A spraying drone has one of these members across its nose and one across its tail, tying the left arms to the right ones. Both are the same piece, 800 a year in all.

Measured from the beam's centre, with x across, y away from the tank and z up:

- corner plates bear on it at z = ±20 mm;
- stepped dowels drop through at x = ±66 and ±102, 9.94 mm thick above and 7.94 mm through the underside;
- M3 studs poke 3 mm down into it from the upper plates at x = ±52;
- arm clamps stand across its ends at 40° to x, meeting the centre line at x = ±116.6, farther out at positive y;
- a foam wall sticks to its side at y = -10; plugs hang from y = 16.

Each arm lifts with 250 N at x = ±650, tank and battery weigh on the side rails at x = ±141, and yielding must stay a factor of two away. Fertiliser mist reaches it.

The arms' lift bends the beam upward at both ends. The weight pulls down at the rails, so the moment is the same all along the beam: 250 x (650 - 141) = 127 N m. The weakest section is at the dowels, where it meets a 10 mm hole above and an 8 mm one below. With 20 x 40 mm box and a 2 mm wall that gives about 86 MPa; 6061-T6 yields at about 240, a factor of 2.8. A 1.5 mm wall would see about 110 MPa and still keep a factor of 2.2, so the 2 mm wall is more than this load needs.

The beam is sawn from stock box, with mitres that run parallel to the clamps and stop 0.8 mm short of them. Holes are drilled in a jig, because the dowels locate the whole frame. Two 4.5 mm holes in the top wall clear the studs. The hole pattern is symmetrical from left to right, so one piece turned round serves nose and tail. It is anodised.

The part in CadQuery (millimetres):

```python
"""Crossbeam."""

import math
import cadquery as cq


def sin(degrees):
    return math.sin(math.radians(degrees))


def cos(degrees):
    return math.cos(math.radians(degrees))


def tan(degrees):
    return math.tan(math.radians(degrees))


CLEAR = {3: 3.4, 4: 4.5, 5: 5.5}  # clearance holes for metric screws
SPAN_X, SPAN_Y = 1300, 1250
ARM_ANGLE, ARM_LENGTH = 40, 640
ROOT_X, ROOT_Y = SPAN_X / 2 - ARM_LENGTH * cos(ARM_ANGLE), SPAN_Y / 2 - ARM_LENGTH * sin(ARM_ANGLE)
CLAMP_W = 53
BOX_W, BOX_H, BOX_WALL, BOX_R, BOX_GAP = 20, 40, 2, 2, 0.8
BEAM_Y = 212
BEAM_BOLTS = (66, 102)
MITRE_OFF = CLAMP_W / 2 + BOX_GAP
BEAM_END = ROOT_X + ((BEAM_Y - ROOT_Y) * cos(ARM_ANGLE) - MITRE_OFF) / sin(ARM_ANGLE)
SPACER_HOLE = 10
SPIGOT_HOLE = 8
POST_BEAM = (52, BEAM_Y)


def symmetric(points):
    """An outline from its right half."""
    return points + [(-x, y) for x, y in reversed(points) if x]


def box_section(plane, length):
    bore = (
        cq.Workplane(plane)
        .rect(BOX_W - 2 * BOX_WALL, BOX_H - 2 * BOX_WALL)
        .extrude(length, both=True)
    )
    return (
        cq.Workplane(plane)
        .rect(BOX_W, BOX_H)
        .extrude(length, both=True)
        .edges("|X")
        .fillet(BOX_R)
        .cut(bore)
    )


slant = BOX_W / tan(ARM_ANGLE)
mitres = (
    cq.Workplane("XY")
    .polyline(symmetric([(BEAM_END - slant, -BOX_W), (BEAM_END + slant, BOX_W)]))
    .close()
    .extrude(BOX_H, both=True)
)
beam = box_section("YZ", BEAM_END + BOX_W).intersect(mitres)

# a crush spacer drops through the top wall and stands on the bottom one
beam = (
    beam.copyWorkplane(cq.Workplane("XY", origin=(0, 0, BOX_H / 2)))
    .pushPoints([(sx * x, 0) for sx in (1, -1) for x in BEAM_BOLTS])
    .cboreHole(SPIGOT_HOLE, SPACER_HOLE, 6)
    .pushPoints([(sx * POST_BEAM[0], 0) for sx in (1, -1)])
    .hole(CLEAR[4], 6)
)

result = beam
```
